Between a motor shaft and its encoder, whose axes may lie slightly apart, a small piece must pass on rotation without backlash and let the encoder be pulled off endways. Each shaft ends in a tongue 4 mm wide, 13 long and 3 high, with 0.4 mm chamfers at its tip; the tongues stand at right angles, with their tips 2.8 mm apart, and may be up to 8 degrees off when the encoder is pushed on. The torque is only about 0.03 N m, at up to 4,500 rpm and 100 °C; 3,000 are needed a year.

Two crossed slots, one in each end, make an Oldham slider: it shifts along both tongues and so takes up the offset. PPSU keeps its stiffness at 100 °C and can be moulded complete.

- The slots are 3.92 wide for tongues of 4, so they grip. A cross split of 2.4 divides each jaw and lets it spring. A tongue can't enter the split by mistake, as its tip is 3.2 wide.
- Lead-ins 0.7 wide and 1 deep draw in a tongue that stands askew.
- The web is 2 thick between tips 2.8 apart, which leaves 0.4 of end play on each side.
- The outside is 13, as long as the tongues. It tapers 1 degree both ways from the parting line in the middle of the web. The hole is 5.8 there and widens to 6 at both ends.

CAD program (FreeCAD, mm):

```python
"""Coupling slider. Oldham slider: two slots at right angles, one for each tongue. Each jaw is split, so that the web springs; no tongue fits the split."""

import FreeCAD as App
import Part
from FreeCAD import Vector
from math import radians, tan

TONGUE_W = 4
TONGUE_L = 3
SLIDER_D = 13
SLIDER_WEB = 2
SLIDER_SLOT, SLIDER_SPLIT, SLIDER_R = TONGUE_W - 0.08, 2.4, 0.5  # the split jaws spring onto the tongues: no backlash
SLOT_LEAD = (0.7, 1)
SLIDER_L = 2 * TONGUE_L + SLIDER_WEB


def lean(height, angle):
    return height * tan(radians(angle))


def section(points):
    """Half the section of a round piece."""
    corners = [Vector(d / 2, 0, z) for d, z in points]
    return Part.Face(Part.makePolygon(corners + corners[:1]))


def channel(side):
    """A symmetric channel along X, from the corners (y, z) of one side, with its floor corners rounded."""
    points = side + [(-y, z) for y, z in side[::-1]]
    corners = [Vector(-SLIDER_D, y, z) for y, z in points]
    body = Part.Face(Part.makePolygon(corners + corners[:1])).extrude(Vector(2 * SLIDER_D, 0, 0))
    edges = [e for e in body.Edges if e.Length > SLIDER_D and abs(e.CenterOfMass.z - TONGUE_L) < 1e-4]
    return body.makeFillet(SLIDER_R, edges)


narrow, half, (wide, deep) = SLIDER_D - 2 * lean(SLIDER_L / 2, 1), SLIDER_SLOT / 2, SLOT_LEAD
slot = channel([(half + wide, 0), (half, deep), (half, TONGUE_L)])
split = channel([(SLIDER_SPLIT / 2 + lean(TONGUE_L, 2), 0), (SLIDER_SPLIT / 2, TONGUE_L)])
split = split.rotated(Vector(0, 0, 0), Vector(0, 0, 1), 90)

p = section([(TONGUE_W + 2, 0), (narrow, 0), (SLIDER_D, SLIDER_L / 2), (narrow, SLIDER_L), (TONGUE_W + 2, SLIDER_L), (TONGUE_W + 1.8, SLIDER_L / 2)])
p = p.revolve(Vector(0, 0, 0), Vector(0, 0, 1), 360)
turned = App.Rotation(Vector(1, 0, 0), 180) * App.Rotation(Vector(0, 0, 1), 90)
for end in (App.Placement(), App.Placement(Vector(0, 0, SLIDER_L), turned)):
    for cutter in (slot, split):
        p = p.cut(cutter.transformed(end.toMatrix()))

result = p.removeSplitter()
Part.show(result)
```
